Five bearing housings on a robot arm need closing against dust, and their bearings need greasing from outside. One part should fit all five. Take the housing's machined end face as datum.

- Housing: bore 62 mm, face 90 mm across, four M5 threads on a 75 mm circle. The part may overhang the face by 1 mm at most.
- In four housings the bearing's outer ring lies 6 mm below the face and must be kept from creeping out. Inside it a pin head, 44 mm across, turns up to 1 mm below the face.
- In the fifth, a 45 mm locknut turns inside, and its shaft ends 3 mm below the face.
- A standard M6 grease nipple goes in the middle; grease must reach the bearing from there.
- Screw heads may stand proud by 2 mm at most.
- 1,500 a year.

All the interfaces are round, so I turn the cap from C45 and drill it on the mill.

A spigot 61.93 mm across centres it in the bore. It is 6 mm long and so ends exactly at the outer ring in four of the housings. Inside, a 54 mm recess clears both the 44 mm pin head and the 45 mm locknut. It runs 2 mm above the housing face, leaving 3 mm over the pin head and 5 mm over the shaft's end. That space also spreads the grease from the centre to the bearing.

The flange is 90 mm across, flush with the housing, and 8 mm thick. Counterbores 4 mm deep leave 4 mm under each M5 head, which then stands 1 mm proud. The roof is 6 mm thick, which takes the whole 5 mm thread of the M6 nipple.

The part in build123d (millimetres):

```python
"""Pivot cap."""

import math
from typing import NamedTuple
from build123d import *

PITCH = {3: 0.5, 4: 0.7, 5: 0.8, 6: 1, 8: 1.25, 10: 1.5, 12: 1.75, 16: 2}
CLEAR = {3: 3.4, 4: 4.5, 5: 5.5, 6: 6.6, 8: 9, 10: 11, 12: 13.5, 16: 17.5, 20: 22}
SLIP = 0.04
PRESS = 0.03
PIVOT_BEARING = (35, 62, 18)
COUNTERSINK = 9
CRANK_CAP_T = 12
EYE_R = 46
CAP_T = 8
CAP_PCD = 75
CAP_SPIGOT = 6
DOWN = (0, 0, -1)


def polar(r, angle, centre=(0, 0)):
    return centre[0] + r * math.cos(math.radians(angle)), centre[1] + r * math.sin(math.radians(angle))


def ring(pcd, count, z, start=0, centre=(0, 0)):
    return [(*polar(pcd / 2, start + 360 * k / count, centre), z) for k in range(count)]


class Holes(NamedTuple):
    """kind: drill, countersunk, blind, ream, blind ream, tap (blind, drilled three pitches deeper) or tap through. sunk: counterbore. over: metal that may stand above the points."""
    name: str
    points: list
    into: tuple
    d: float
    depth: float
    kind: str = "drill"
    sunk: tuple = (0, 0)
    over: float = 0

    def solids(self):
        steps = [(self.d, self.depth)] + [self.sunk] * bool(self.sunk[0])
        steps += [(self.d - PITCH[self.d], self.depth + 3 * PITCH[self.d])] if self.kind == "tap" else []
        way = Vector(self.into)
        cones = [Solid.make_cone(COUNTERSINK / 2, 0, COUNTERSINK / 2, Plane(p, z_dir=way)) for p in self.points if self.kind == "countersunk"]
        return [Solid.make_cylinder(d / 2, deep + self.over, Plane(Vector(p) - way * self.over, z_dir=way)) for p in self.points for d, deep in steps] + cones

    def heads(self, frame=Location(), lift=0):
        """Where the screws' heads bear."""
        way = Vector(self.into)
        return [frame * Plane(Vector(p) + way * (self.sunk[1] - lift), z_dir=-way).location for p in self.points]


def machine(*features):
    if features:
        add([solid for feature in features for solid in feature.solids()], mode=Mode.SUBTRACT)


def outline(points, plane=Plane.XY):
    """A polygon whose corners (x, y, radius) are rounded."""
    points = points if sum(a[0] * b[1] - a[1] * b[0] for a, b in zip(points, [*points[1:], points[0]])) > 0 else points[::-1]
    corners, edges, ends = [Vector(p[0], p[1]) for p in points], [], []
    for k, p in enumerate(points):
        here, r = corners[k], p[2] if len(p) > 2 else 0
        a, b = (corners[k - 1] - here).normalized(), (corners[(k + 1) % len(points)] - here).normalized()
        half = math.acos(max(-1, min(1, a.dot(b)))) / 2
        ends.append((here + a * (r / math.tan(half)), here + b * (r / math.tan(half))))
        edges.append(Edge.make_three_point_arc(ends[-1][0], here + (a + b).normalized() * (r / math.sin(half) - r), ends[-1][1]) if r else None)
    sides = [Edge.make_line(ends[k - 1][1], ends[k][0]) if (ends[k - 1][1] - ends[k][0]).length > 1e-6 else None for k in range(len(points))]
    return Face(Wire([e for pair in zip(sides, edges) for e in pair if e is not None])).moved(plane.location)


def chamfered(points):
    """A half section whose corners (r, z, chamfer) are broken."""
    out = []
    for k, p in enumerate(points):
        here = Vector(p[0], p[1])
        near = [Vector(*points[j % len(points)][:2]) for j in (k - 1, k + 1)]
        out += [tuple(here + (q - here).normalized() * p[2])[:2] for q in near] if len(p) > 2 else [p]
    return out


def turned(points, *features):
    with BuildPart() as p:
        revolve(outline(points, Plane.XZ), Axis.Z)
        machine(*features)
    return p.part


def cap_section(r, bore, spigot, room, top):
    """A bearing cap: it stands on z = 0, and its spigot holds the outer rings."""
    s = (bore - PRESS - SLIP) / 2
    return chamfered([(0, top), (r, top, 1.5), (r, 0), (s, 0), (s, -spigot, 0.6), (room / 2, -spigot), (room / 2, top - 6), (0, top - 6)])


PIVOT_CAP = cap_section(EYE_R - 1, PIVOT_BEARING[1], CAP_SPIGOT, 54, CAP_T)
CAP_HOLES = Holes("CAP SCREWS", ring(CAP_PCD, 4, CAP_T, 45), DOWN, CLEAR[5], CAP_T, sunk=(9.5, 4))
CAP_NIPPLE, CRANK_NIPPLE = (Holes("GREASE PORT", [(0, 0, top)], DOWN, 6, 6, "tap through") for top in (CAP_T, CRANK_CAP_T))

result = turned(PIVOT_CAP, CAP_HOLES, CAP_NIPPLE)
```
